In a lift mast, rollers on fixed stubs carry the main load, but sideways the stubs need a sliding contact against the steel web of the next rail. Each stub's end has a pocket, 30 across and 10 deep, whose floor is nominally 12 from the web; welding moves the web by up to 1.7 either way, which is made up with rings of 20 x 28 laid in the pocket, 2 thick as a rule. Off-centre loads press with up to 2.0 kN while the parts slide at 55 mm/s in grease, and 0.3 of play is wanted; 1,600 a year.

Acetal slides well on greased steel and doesn't score the rail, so the contact is a plain acetal disc pressed into the pocket.

Its length follows from the stack: 12 to the web, less 2 of rings and 0.3 of play, leaves 9.7. It then stands 1.7 proud of the stub. With the thickest pack, 3.7, it still sits 6.3 deep, so one length serves every mast. The weak spot is a web that welding has brought the full 1.7 nearer. It would leave room for a pack of just 0.3: there the pad would be only flush with the stub, and any wear would let steel touch the rail. A longer pad is no cure, as the stub itself is then just 0.3 from the web. So a frame that gauges for a pack under 0.8 is straightened before its pads go in; that keeps every pad at least 0.5 proud.

The diameter is 30.08 in a 30 pocket, a light press that holds the pad while the mast is put together. A 1 mm chamfer at both ends leads it in, and lets it go in either way round. The face left is 28 across, or 619 mm², so 2.0 kN presses with 3.2 MPa.

The pads are turned from rod, parted off and faced.

The model, in FreeCAD:

```python
"""Thrust pad."""

import FreeCAD as App
import Part
from FreeCAD import Vector

RAIL_WALL = 15
OUTER_Y = 280
INNER_Y = 225
STUB_L = 38
THRUST_D, THRUST_SINK, THRUST_PLAY = 30, 10, 0.3  # a greased pad in each stub's end takes side thrust on the rail's web
THRUST_SHIM = (20, 28, 2)  # DIN 988 rings under each pad: a pack of 0.8 to 3.7 is picked to suit the welded frames, and sets the side play; a frame that gauges for less is straightened first
LEAD = 1  # lead-in chamfer

THRUST_FLOOR, THRUST_FIT = STUB_L - THRUST_SINK, THRUST_D + 0.08
THRUST_Z = THRUST_FLOOR + THRUST_SHIM[2]
THRUST_L = OUTER_Y - RAIL_WALL - INNER_Y - THRUST_PLAY - THRUST_Z

pad = Part.makeCylinder(THRUST_FIT / 2, THRUST_L)
pad = pad.makeChamfer(LEAD, [e for e in pad.Edges if isinstance(e.Curve, Part.Circle)])

result = pad
Part.show(result)
```
